The last stage of a small planetary gearbox has three of these wheels, so 12,000 are needed a year. Each turns on a hardened 4 mm pin at 9.2 mm from the gearbox's axis, between a 13-tooth sun and a fixed ring of 47 teeth, both module 0.6 and 20 degrees, with a shift of 0.35 and teeth 0.03 mm thin. There is 7.2 mm of axial room between the faces beside it. At peak torque the pin takes 217 N, half from each mesh. Under load the carrier can move 0.09 mm off centre, and the wheel mustn't wedge in the ring when it does. Grease is put in once, for life.

The tooth number follows from the neighbours: (47 - 13) / 2 = 17. Their shifts already make up the 9.2 mm orbit, so this wheel has none.

At 12,000 a year a plain toothed disc is pressed and sintered, then hardened, and its bore is honed. The pores are soaked with oil, which helps a joint that is greased only once.

It is 7 mm wide, nearly all the room, and carries 108 / 7 = 15 N per millimetre of tooth. The bore is 4.03 mm, with 0.2 mm chamfers at both ends. About 2.3 mm of steel lies between bore and tooth roots.

The teeth are 0.09 mm thin. With the neighbours' 0.03 mm that leaves 0.12 mm of play in each mesh, so that the wheel stays free when the carrier leans. The cost is lost motion at the output.

The model, in OpenSCAD:

```openscad
// Output planet.

$fn = 96;

MODULE = 0.6;
PLANET = 17;
PLANET_BACKLASH = 0.09;  // off this wheel's teeth; it keeps the wheel free in the ring when the carrier moves off centre under load
OUTPUT_W = 7;
AXLE_D = 4;
PLANET_PLAY = 0.03;

eps = 0.01;

function polar(r, a) = [r * cos(a), r * sin(a)];

// Points [radius, angle from the tooth's middle] of a 20 degree involute.
function flank(teeth, thinning, r0, r1, count = 13) =
    let (
        alpha = 20,
        pitch_r = MODULE * teeth / 2,
        base = pitch_r * cos(alpha),
        half = (MODULE * PI / 2 - thinning) / (2 * pitch_r) + tan(alpha) - alpha * PI / 180,
        first = sqrt(pow(max(r0 / base, 1), 2) - 1),
        last = sqrt(pow(max(r1 / base, 1), 2) - 1)
    )
    [for (k = [0 : count - 1])
        let (t = sqrt(first * first + (last * last - first * first) * k / (count - 1)))
        [base * sqrt(1 + t * t), (half - t) * 180 / PI + atan(t)]];

// Outer teeth with round roots; one tooth points along x.
module gear_outline(teeth, thinning) {
    root = MODULE * (teeth / 2 - 1.25);
    tip = MODULE * (teeth / 2 + 1);
    pitch = 360 / teeth;
    side = flank(teeth, thinning, root, tip);
    n = len(side);

    // The root's arc joins two flanks and touches the root circle.
    foot = polar(side[0][0], pitch / 2 - side[0][1]);
    rise = foot[0] - root;
    root_r = (rise * rise + foot[1] * foot[1]) / (2 * rise);
    start = atan2(foot[1], rise - root_r);
    steps = 24;

    polygon([
        for (k = [0 : teeth - 1]) each [
            for (p = side) polar(p[0], k * pitch - p[1]),
            polar(tip, k * pitch),
            for (i = [n - 1 : -1 : 0]) polar(side[i][0], k * pitch + side[i][1]),
            for (i = [1 : steps - 1])
                let (a = -start - (360 - 2 * start) * i / steps)
                polar(root + root_r, (k + 0.5) * pitch) + polar(root_r, (k + 0.5) * pitch + a)
        ]
    ]);
}

width = OUTPUT_W;

bore = AXLE_D + PLANET_PLAY;
chamfer = 0.2;

difference() {
    linear_extrude(width) gear_outline(PLANET, PLANET_BACKLASH);
    rotate_extrude()
        polygon([
            [0, -eps],
            [bore / 2 + chamfer + eps, -eps],
            [bore / 2, chamfer],
            [bore / 2, width - chamfer],
            [bore / 2 + chamfer + eps, width + eps],
            [0, width + eps]
        ]);
}
```
